The middle suction bar of a gripper hangs from two sprung guide rods. This part joins the bar to the rods. The datum is the bar's centre, x along the bar and y across.

- Bar: 246 mm long and 130 mm wide, with a flat top and two T-slots at y = ±45 mm for M8 slot nuts. Its end caps reach x = ±135 mm.
- Rods: 12 mm, upright, at x = ±145 mm, y = 0. Each has a head below, 16 mm across and 2 mm thick, and must sit firmly and square.
- A panel sensor's bracket needs two M5 threads at x = ±8, y = −52 mm.
- Two spare slot nuts, each with its M8 screw, are kept in the slot at x = ±30, y = 45 mm and must stay reachable.
- Load: 400 N at each rod.
- Mass counts against payload. 300 a year.

Holding the rods square takes thickness, so this is a 12 mm plate, milled from 6061-T6. It measures 320 × 132 mm, which leaves 15 mm outside each rod's axis.

Each rod is pressed into a reamed bore from below. A seat 2.5 mm deep takes its 2 mm head, and an M5 set screw from the plate's end secures it. Four M8 screws at x = ±82, y = ±45 mm hold the bar.

Metal is cut away where it isn't needed. A notch 136 mm wide leaves the two spare nuts open to reach. Two windows of 32 × 84 mm lie between the bar's screws and the rods. Notch and windows together save about 0.4 kg.

At the window's inner edge, 400 N × 48 mm on 48 × 12 mm of metal gives 17 MPa. The weak section is across the rod's bore, where the plate's end carries half the load to each side of the window: 200 N × 54 mm on 19 × 9.5 mm, the metal above the head's seat, gives 38 MPa. 6061-T6 yields at about 240 MPa. The sensor's two threads sit near the front edge.

The model, in FreeCAD:

```python
"""Short saddle."""

import FreeCAD as App
import Part
from FreeCAD import Vector

CLEAR = {3: 3.4, 4: 4.5, 5: 5.5, 6: 6.6, 8: 9, 10: 11, 12: 13.5, 16: 17.5, 20: 22}


def grid(xs, ys):
    return [Vector(x, y, 0) for x in xs for y in ys]


def pair(span):
    return -span / 2, span / 2


def upright(shape):
    """The edges that run along Z."""
    return [e for e in shape.Edges if e.BoundBox.ZLength > 1]


def oblong(x0, x1, y0, y1, radius):
    """A window through the saddle, with round corners."""
    box = Part.makeBox(x1 - x0, y1 - y0, SADDLE_T + 2, Vector(x0, y0, -1))
    return box.makeFillet(radius, upright(box))


def bored(places, d, z0, z1):
    return [Part.makeCylinder(d / 2, z1 - z0, Vector(at.x, at.y, z0)) for at in places]


def drilled(places, d):
    return bored(places, d, -0.5, SADDLE_T + 0.5)


SADDLE_T = 12
ROD_D = 12
ROD_HEAD = 16
ROD_SINK = 2.5
SHORT_RODS = grid(pair(290), (0,))
SWITCH_FOOT_SCREWS = grid((0,), pair(16))
SLOT_SPAN = 90
SCREW_SINK = 1.5
SHORT_SCREWS = grid(pair(164), pair(SLOT_SPAN))
SADDLE_FRONT = -66
SENSOR_AT = App.Placement(Vector(0, -52, SADDLE_T), App.Rotation(Vector(0, 0, 1), -90))
SHORT_SADDLE = [(-160, SADDLE_FRONT), (160, SADDLE_FRONT), (160, 66), (68, 66), (68, 8), (-68, 8), (-68, 66), (-160, 66)]
WINDOWS = [oblong(x - 16, x + 16, -42, 42, 7) for x in pair(226)]
# Each set screw runs from an end of the saddle into a rod bore
SHORT_GRUBS = [Part.makeCylinder(5 / 2, 10.5, Vector(-side * 160.5, 0, SADDLE_T / 2), Vector(side, 0, 0)) for side in (1, -1)]

SHORT_SADDLE_CUTS = {
    "bar screw seats": bored(SHORT_SCREWS, 14, SADDLE_T - SCREW_SINK, SADDLE_T + 0.5),
    "bar screw holes": drilled(SHORT_SCREWS, CLEAR[8]),
    "rack holes": drilled(grid(pair(86), (-26,)), 3),
    "set screw threads": SHORT_GRUBS,
    "rod bores": drilled(SHORT_RODS, ROD_D),
    "rod head seats": bored(SHORT_RODS, ROD_HEAD + 1, -0.5, ROD_SINK),
    "sensor bracket threads": drilled([SENSOR_AT.multVec(at) for at in SWITCH_FOOT_SCREWS], 5),
}

rim = [Vector(x, y, 0) for x, y in SHORT_SADDLE]
piece = Part.Face(Part.makePolygon(rim + rim[:1])).extrude(Vector(0, 0, SADDLE_T))

# The two inner corners of the notch are rounder than the rest
inner = [e for e in upright(piece) if abs(e.CenterOfMass.y - 8) < 0.1]
piece = piece.makeFillet(8, inner)
outer = [e for e in upright(piece) if abs(abs(e.CenterOfMass.y) - 66) < 0.1]
piece = piece.makeFillet(3, outer)

piece = piece.cut(WINDOWS)
for tools in SHORT_SADDLE_CUTS.values():
    piece = piece.cut(tools)

result = piece.removeSplitter()
Part.show(result)
```
